Please design the shoulder beam of a lifting suit. It ties two corner housings together and houses the lift motor. Datum: x from mid-plane, y rearward from the uprights' front, z up from the post tops.

- Housings end at x ±200. Their spigots fill y 83 to 131, z 5 to 83, with M3 threads at x ±195, z 11 and 77.
- Bulkheads at x ±138 have M3 threads at the same heights and go in from behind.
- A flat lid closes the rear at y 131.
- Below, at y 106.5, M3 screws hold the back plate (x 0, ±24) and straps (x ±98, ±126).
- 12 mm cable grommets: x 56 and 78, y 118.5.
- A brake lever hangs down at x -83, behind y 121.
- Two resistors, 15 mm deep, give up to 60 W. Rivets: (81.85, 91.3), (42.15, 112.7), (-42.15, 91.3), (-81.85, 112.7). Their cut-out, which opens at 70 °C: (56, 121.5).

Stay below z 90. Twenty a year.

Bulkheads, motor and resistors go in from behind, so the beam is a channel open to the rear: 400 mm long, 88 high and 49 deep. It is laser cut from 1 mm 5052-H32, which folds without cracking, and has two bends with a 1.5 mm inside radius. Bulkheads and lid stiffen the thin sheet.

Clinch nuts pressed into the lower flange take the plate and strap screws, because 1 mm of sheet holds no thread. A notch in that flange's rear edge lets the brake lever hang out, and the motor can still slide in with the lever on it.

The resistors are riveted under the top flange, which makes the beam their heat sink. Its outside is (88 + 2 x 49) x 400 = 0.074 m². At 10 W/m²K, a steady 60 W would heat it by some 80 K, so it suits short spells only. The cut-out has its rivet hole close to one resistor. It opens at 70 °C, and metal that hot burns bare skin in about a second. The beam's front lies just behind the wearer's neck, so 5 mm of silicone foam, which stands that heat, is glued to it from x -85 to 85, over the full height. The top has only 2 mm left below z 90, too little for this foam. It stays bare and carries a hot-surface mark, to be read before the suit goes on. The foam leaves 0.059 m² bare, which lifts the 80 K to 100 K at most.

The part in FreeCAD (millimetres):

```python
"""Crossbeam. Here z counts from the foot of the uprights: the post tops, z 0 in the brief, lie at z 578."""

import FreeCAD as App
import Part
from FreeCAD import Vector

SIDES = {-1: "right", 1: "left"}
CLEAR = {3: 3.4, 4: 4.5, 5: 5.5, 6: 6.6, 8: 8.4}
CLINCH_HOLE = 4.2
RIVET_HOLE = 3.3
POST_TOP = 578
HOUSING_IN = 200
BEAM_FRONT = 82
BEAM_REAR = 131
BEAM_TOP = 666
BEAM_T = 1
BEAM_BEND = 1.5
BEAM_Y = (BEAM_FRONT + BEAM_REAR) / 2
BEAM_SCREW_Z, BULKHEAD_X, BULKHEAD_T, SPIGOT_LONG = (589, 655), 138, 6, 10
SPIGOT_X = HOUSING_IN - SPIGOT_LONG / 2
PLATE_TOP_X = (-24, 0, 24)
RELEASE_ALONG = 52
STRAP_X = 112
STRAP_SCREW = 14
PX = Vector(1, 0, 0)
NY = Vector(0, -1, 0)
PZ = Vector(0, 0, 1)
NZ = Vector(0, 0, -1)


def block(x0, x1, y0, y1, z0, z1, axis, r):
    """A box whose front edges along axis are rounded."""
    box = Part.makeBox(x1 - x0, y1 - y0, z1 - z0, Vector(x0, y0, z0))
    edges = [e for e in box.Edges
             if abs(e.CenterOfMass.y - y0) < 1e-6
             and e.tangentAt(e.FirstParameter).cross(axis).Length < 1e-6]
    return box.makeFillet(r, edges)


def drill(points, normal, d, deep):
    """Cutters that go in against normal from each point."""
    return [Part.makeCylinder(d / 2, deep, Vector(*p), normal * -1) for p in points]


BEAM_SCREWS = [(s * x, z) for s in SIDES for x in (BULKHEAD_X, SPIGOT_X) for z in BEAM_SCREW_Z]
BEAM_NUT_X = [*PLATE_TOP_X, *[s * STRAP_X + k * STRAP_SCREW for s in SIDES for k in SIDES]]
LIFT_LEAD_X, BRAKE_LEAD_X, BEAM_LEAD_Y = 56, 78, BEAM_Y + 12
RELEASE_X = BULKHEAD_T / 2 + RELEASE_ALONG - BULKHEAD_X
RESISTOR_X = 62
RESISTOR_Y = 102
RESISTOR_HOLES = (39.7, 21.4)
RESISTOR_RIVETS = [(s * RESISTOR_X + k * RESISTOR_HOLES[0] / 2, RESISTOR_Y - k * RESISTOR_HOLES[1] / 2, BEAM_TOP) for s in SIDES for k in SIDES]
THERMOSTAT = (RESISTOR_X - 6, BEAM_LEAD_Y + 3, BEAM_TOP)


def make_crossbeam():
    outside = block(-HOUSING_IN, HOUSING_IN, BEAM_FRONT, BEAM_REAR, POST_TOP, BEAM_TOP, PX, BEAM_BEND + BEAM_T)
    inside = block(-HOUSING_IN - 1, HOUSING_IN + 1, BEAM_FRONT + BEAM_T, BEAM_REAR + 1, POST_TOP + BEAM_T, BEAM_TOP - BEAM_T, PX, BEAM_BEND)
    beam = outside.cut(inside)

    cutters = drill([(x, BEAM_FRONT, z) for x, z in BEAM_SCREWS], NY, CLEAR[3], BEAM_T)
    cutters += drill([(x, BEAM_Y, POST_TOP) for x in BEAM_NUT_X], NZ, CLINCH_HOLE, BEAM_T)
    cutters += drill([(x, BEAM_LEAD_Y, POST_TOP) for x in (LIFT_LEAD_X, BRAKE_LEAD_X)], NZ, 12, BEAM_T)
    cutters += drill([*RESISTOR_RIVETS, THERMOSTAT], PZ, RIVET_HOLE, BEAM_T)  # the beam is the brake resistors' heat sink; foam glued to its front guards the wearer's neck
    # notch for the lift brake's hand lever
    cutters.append(block(RELEASE_X - 5, RELEASE_X + 5, BEAM_REAR - 10, BEAM_REAR + 10, POST_TOP, POST_TOP + BEAM_T, PZ, 2))
    return beam.cut(cutters)


result = make_crossbeam()
Part.show(result)
```
